A levelling rod keeps a robot's tool horizontal. Its lower end needs a fixed pivot on the side of the robot's turret, and this part provides it.

Datum: pivot axis for x and z, mounting face for y, which points outward.
- Mounting face: six M16 screws at x = ±36, z = −375, −455 and −535; 16 mm pins at x = 0, z = −335 and −535.
- Rod eye: 92 mm across, from y = 14 to 59. The rod leaves upward and swings through 120°.
- The eye's pin reaches outward and runs in two tapered bearings, 40 × 68 × 19 mm, between y = 75 and 135, with a seal inside and a screwed cap outside.

The rod pushes or pulls with up to 7.5 kN under hard braking, in any direction of its swing. Play here tilts the bag. Dusty hall, painted. 200 a year.

The bearings sit outboard of the rod, well above the screws, so the part must rise from its foot, step outward past the eye and end in a boss. Ductile iron, sand-cast, takes that bent shape and the reversing load.

The foot is 120 × 260 mm and 28 mm thick under the screw heads. The arm is 60 mm wide. From 150 mm below the pivot upward its inner side lies at about y = 69, which leaves 10 mm to the rod's eye.

The load bends it most just above the foot: 7.5 kN × 0.30 m = 2.25 kN m on a section of 60 × 52 mm, or about 75 MPa. Ductile iron yields above 250 MPa, so strength has room. Stiffness is a sum of its own: at 169 GPa, an arm of that section all the way up would bend by 7500 × 300³ / (3 × 169 000 × 936 000) = 0.43 mm at the pivot under hard braking. The real arm is thicker higher up and bends less.

The boss is 92 mm across and 84 mm long. A core leaves a 52 mm hole, and both bearing seats are then bored 31 mm deep, with 12 mm of that for seal or cap. The pins fix the pivot's position, so the screws only clamp.

The part in CadQuery (millimetres):

```python
"""Rod bracket. x and z start at the pivot's axis; the mounting face lies at y = 287, so y here is the brief's plus 287."""

import math
import cadquery as cq

DRAFT = 1.5
STOCK = 4
LEAD_IN = 1
CUP_FIT = 0.02
TOOLING = 8
X = cq.Vector(1, 0, 0)

BEARING_OUTSIDE, BEARING_WIDTH = 68, 19  # D and T of ISO 355
BOSS_R = 46
BOSS_LENGTH = 84
EYE_WIDTH = 45
PIVOT_GAP = 4
BOSS_SHOULDER, BOSS_LIP = 60, 12
BOSS_SEAT = BOSS_LIP + BEARING_WIDTH
REAR_Y = 301

BRACKET_SEAT = 262
BRACKET_SCREWS = [(x, z) for x in (-36, 36) for z in (-535, -455, -375)]  # x and z from the pivot's axis
BRACKET_DOWELS = [(0, -535), (0, -335)]
PLATE = 25
BRACKET_Y, BRACKET_FOOT = BRACKET_SEAT + PLATE, 28
BRACKET_ARM = [
    (BRACKET_Y + 6, -335, 6),
    (BRACKET_Y + BRACKET_FOOT + 2, -335, 6),
    (420, -205, 50),
    (426, 0, 6),
    (358, 0, 6),
    (356, -150, 50),
    (BRACKET_Y + 6, -240, 20),
]
BRACKET_TOOLING = [(40, -495), (-40, -495), (14, -68), (-14, -68)]


def oblong(a0, a1, b0, b1, r):
    return [(a0, b0, r), (a1, b0, r), (a1, b1, r), (a0, b1, r)]


def outline(points, x, inset):
    """The outline at x of a polygon with rounded corners (y, z, radius), given anticlockwise."""
    arcs = []
    for before, point, after in zip(points[-1:] + points[:-1], points, points[1:] + points[:1]):
        a, b, c = (cq.Vector(x, p[0], p[1]) for p in (before, point, after))
        n0, n1 = (b - a).normalized().cross(X), (c - b).normalized().cross(X)  # outward normals
        r = math.copysign(point[2], n0.cross(n1).x)  # a negative radius is a hollow
        centre = b - (n0 + n1) * (r / (1 + n0.dot(n1)))
        arcs.append([centre + n * (r - inset) for n in (n0, (n0 + n1).normalized(), n1)])
    edges = []
    for arc, following in zip(arcs, arcs[1:] + arcs[:1]):
        edges.append(cq.Edge.makeThreePointArc(*arc))
        edges.append(cq.Edge.makeLine(arc[2], following[0]))
    return cq.Wire.assembleEdges(edges)


def slab(points, half, draft=DRAFT):
    """The outline drawn along x to both sides, with draft away from the parting at x = 0."""
    slope = math.tan(math.radians(draft))
    wires = [outline(points, x, abs(x) * slope) for x in (-half, 0, half)]
    return cq.Workplane(obj=cq.Solid.makeLoft(wires, True))


def drilled(points, level, d, depth):
    """Cylinders that go down along -y from that level."""
    return cq.Workplane("XZ", origin=(0, level, 0)).pushPoints(points).circle(d / 2).extrude(depth)


low = REAR_Y + EYE_WIDTH + PIVOT_GAP
high = low + BOSS_LENGTH
foot_top = BRACKET_Y + BRACKET_FOOT

# Plate, arm, rib and bearing boss
plate = slab(oblong(BRACKET_Y - STOCK, foot_top + STOCK, -560, -300, 6), 60, draft=1)
arm = slab(BRACKET_ARM, 30).faces("<X or >X").edges().fillet(4)
rib = slab(
    [(BRACKET_Y + 20, -550, 4), (BRACKET_Y + 40, -550, 4), (BRACKET_Y + 56, -300, 4), (BRACKET_Y + 20, -300, 4)],
    11,
)
boss = drilled([(0, 0)], high, 2 * BOSS_R, BOSS_LENGTH)
part = plate.union(arm).union(rib).union(boss)

# Channel across the mounting face
tooling_z = BRACKET_TOOLING[1][1]
part = part.cut(slab(oblong(BRACKET_Y - 20, BRACKET_Y + 7, tooling_z - 12, tooling_z + 12, 5), 62, draft=-1))

# Mounting face
part = part.cut(cq.Workplane("XZ", origin=(0, BRACKET_Y, -430)).rect(140, 280).extrude(2 * STOCK))

# Cup seats on both sides of the shoulder, with lead-ins
seat_r = (BEARING_OUTSIDE - CUP_FIT) / 2
shoulder_r = BOSS_SHOULDER / 2
bore = (
    cq.Workplane("XY")
    .polyline([
        (0, low),
        (seat_r + LEAD_IN, low),
        (seat_r, low + LEAD_IN),
        (seat_r, low + BOSS_SEAT),
        (shoulder_r, low + BOSS_SEAT),
        (shoulder_r, high - BOSS_SEAT - LEAD_IN),
        (shoulder_r + LEAD_IN, high - BOSS_SEAT),
        (seat_r, high - BOSS_SEAT),
        (seat_r, high - LEAD_IN),
        (seat_r + LEAD_IN, high),
        (0, high),
    ])
    .close()
    .revolve(360, (0, 0, 0), (0, 1, 0))
)
part = part.cut(bore)

# Cap screws: M5, 12 deep, with the tapping drill 3 pitches deeper
cap_face = cq.Workplane("XZ", origin=(0, high, 0))
part = part.cut(cap_face.polarArray(40, 45, 360, 4).circle(5 / 2).extrude(12))
part = part.cut(cap_face.polarArray(40, 45, 360, 4).circle((5 - 0.8) / 2).extrude(12 + 3 * 0.8))

# Mounting screws (M16) with spot faces, and dowels
part = part.cut(drilled(BRACKET_SCREWS, foot_top + 2 * STOCK, 32, 2 * STOCK))
part = part.cut(drilled(BRACKET_SCREWS, foot_top, 17.5, BRACKET_FOOT))
part = part.cut(drilled(BRACKET_DOWELS, BRACKET_Y + 19, 16, 19))

# Tooling holes
part = part.cut(drilled(BRACKET_TOOLING[:2], foot_top + STOCK, TOOLING, BRACKET_FOOT))
part = part.cut(drilled(BRACKET_TOOLING[2:], 426, TOOLING, 76))

result = part
```
